- Carries two sliding support heads, one near each end, on which a car body rests.
- Datum: the beam's middle, x along it; the top face is 486 mm above the floor.
- Legs of 70 x 70 mm, cut to suit, stand underneath at x = ±670, on one of the two beams with a 20 mm plate between.
- Rail beds, 410 long and 84 wide, lie on top, centred at x = ±625. They need flat support over their full width.
- End caps of 3 mm bring the length to 1,660 mm.
- Latch brackets sit on one side at about x = ±630.
- Load: 5 kN down at each head, acting up to x = 882. If the body rocks, 10 kN at one head.
- Beam height up to 80 mm, to keep the body low.
- Need: 240 a year. Indoors.

The load hangs out past the legs: 10 kN x 0.212 m = 2.1 kN m. I choose a box tube laid flat, 100 wide, 70 high and 5 mm thick, in S355. Its 34 cm³ gives 63 MPa.

Sag matters as much as stress. With 5 kN on both heads, and no help counted from the legs' stiffness, the body's support sinks about 0.7 mm.

The width follows from the rail bed. A 100 mm tube with 8 mm corners has a flat of 84 mm, just what the bed needs, and the rounded edges leave room beside it for a fillet weld. A deeper, narrower tube, such as this one on edge, would be stiffer, but would pass the 80 mm allowed and leave the bed's edges hanging.

It is sawn square to 1,654 mm, without a single hole. Everything else is welded on.

The model, in CadQuery:

```python
"""Crossbeam."""

import cadquery as cq

CROSSBEAM = (100, 70, 5, 8)
CROSSBEAM_L = 1660
CAP_T = 3

section = CROSSBEAM
length = CROSSBEAM_L - 2 * CAP_T

w, h, wall, r = section
outer = cq.Workplane("YZ").rect(w, h).extrude(length / 2, both=True).edges("|X").fillet(r)
bore = (
    cq.Workplane("YZ")
    .rect(w - 2 * wall, h - 2 * wall)
    .extrude(length / 2, both=True)
    .edges("|X")
    .fillet(r - wall)
)

result = outer.cut(bore)
```
